- Lets a spin coater's 150 mm wafer chuck hold broken pieces of wafer, from 10 mm across.
- It is put on and taken off by hand, and otherwise lies on the bench.
- Chuck: a 44.5 mm cylinder standing 5 mm above a sloping flange. Its flat top carries an O-ring of 34.65 mm bore and 1.78 mm cord. Vacuum of 0.7 bar comes up inside that ring.
- Load: a 20 mm square piece weighs 0.6 g and may lie 1 mm off centre, at up to 4,000 rpm.
- Resist, acetone and isopropanol run over it, and must not be drawn into the vacuum.
- One goes with each machine: 400 a year.

The chuck's own vacuum can hold the adapter as well as the piece. Its socket floor lies on the chuck's O-ring, which encloses 943 mm², so 0.7 bar pulls it down with 66 N. A 2 mm hole carries the vacuum on to a small O-ring on top.

That ring has a 7.65 mm bore and holds a piece with 46 mm² × 0.07 N/mm² = 3.2 N. The 0.6 g piece pulls sideways with only 0.0006 × 0.001 × 419² = 0.1 N. The ring touches on a 9.4 mm circle, which a centred 10 mm piece just covers.

Polypropylene stands the solvents, and the round shape is turned. The socket is 4 mm deep, so its rim stays about 1 mm clear of the chuck's flange. Only its inner 1.5 mm fits closely, at 44.56 mm. The rest flares, which makes it easy to put on. The top narrows to 12.7 mm on a cone that leads liquid away and backs the groove's thin outer edge.

The part in build123d (millimetres):

```python
"""Fragment adapter. The vacuum draws its socket's floor onto the chuck's O-ring; its own small one holds pieces from 10 mm."""

from build123d import *

PUSH_PLAY = 0.06  # on the diameter, so that the socket goes on by hand
CHUCK_D = 44.5
FRAGMENT_D = 50.8
FRAGMENT_H = 14
FRAGMENT_BODY_H = 11
PEDESTAL_D = 12.7
PEDESTAL_FOOT_D = 23
FRAGMENT_SOCKET, FRAGMENT_LAND, FRAGMENT_FLARE, FRAGMENT_BORE = 4, 1.5, 0.7, 2
RING = {"003": (1.42, 1.52), "008": (4.47, 1.78), "010": (6.07, 1.78), "011": (7.65, 1.78), "012": (9.25, 1.78), "014": (12.42, 1.78),
        "017": (17.17, 1.78), "020": (21.95, 1.78), "024": (28.3, 1.78), "028": (34.65, 1.78), "029": (37.82, 1.78),
        "031": (44.17, 1.78), "110": (9.19, 2.62), "117": (20.29, 2.62), "155": (101.27, 2.62), "173": (215.57, 2.62)}
GROOVE = {1.78: (2.4, 1.4), 2.62: (3.5, 2.1)}  # cord: groove's width, and the squeezed height


def lift(z):
    return Pos(0, 0, z)


def outline(points, plane=Plane.XZ):
    """A closed sketch through corners (u, v), or (u, v, radius) where they are rounded."""
    with BuildSketch(plane) as sketch:
        Polygon(*[point[:2] for point in points], align=None)
        for u, v, radius in (point for point in points if len(point) == 3):
            fillet(sketch.vertices().sort_by_distance((u, v, 0))[0], radius)
    return sketch.sketch


def turned(points, mode=Mode.ADD):
    revolve(outline(points), Axis.Z, mode=mode)


def ring_cut(r0, r1, z0, z1, place=Location()):
    """An annular groove about the z of place."""
    section = outline([(r0, z0), (r1, z0), (r1, z1), (r0, z1)], Plane(place * Plane.XZ.location))
    revolve(section, Axis.Z.located(place), mode=Mode.SUBTRACT)


def face_groove(size, place):
    """The groove of an O-ring that seals against a face at place, which looks along -z."""
    inner, (width, height) = RING[size][0] / 2, GROOVE[RING[size][1]]
    ring_cut(inner, inner + width, -height, 0, place)


socket_r = (CHUCK_D + PUSH_PLAY) / 2
with BuildPart() as adapter:
    turned([(FRAGMENT_BORE / 2, FRAGMENT_SOCKET), (socket_r, FRAGMENT_SOCKET), (socket_r, FRAGMENT_SOCKET - FRAGMENT_LAND),
            (socket_r + FRAGMENT_FLARE, 0), (FRAGMENT_D / 2, 0), (FRAGMENT_D / 2, FRAGMENT_BODY_H, 1), (PEDESTAL_FOOT_D / 2, FRAGMENT_BODY_H),
            (PEDESTAL_D / 2, FRAGMENT_H), (FRAGMENT_BORE / 2, FRAGMENT_H)])
    face_groove("011", lift(FRAGMENT_H))

result = adapter.part
```
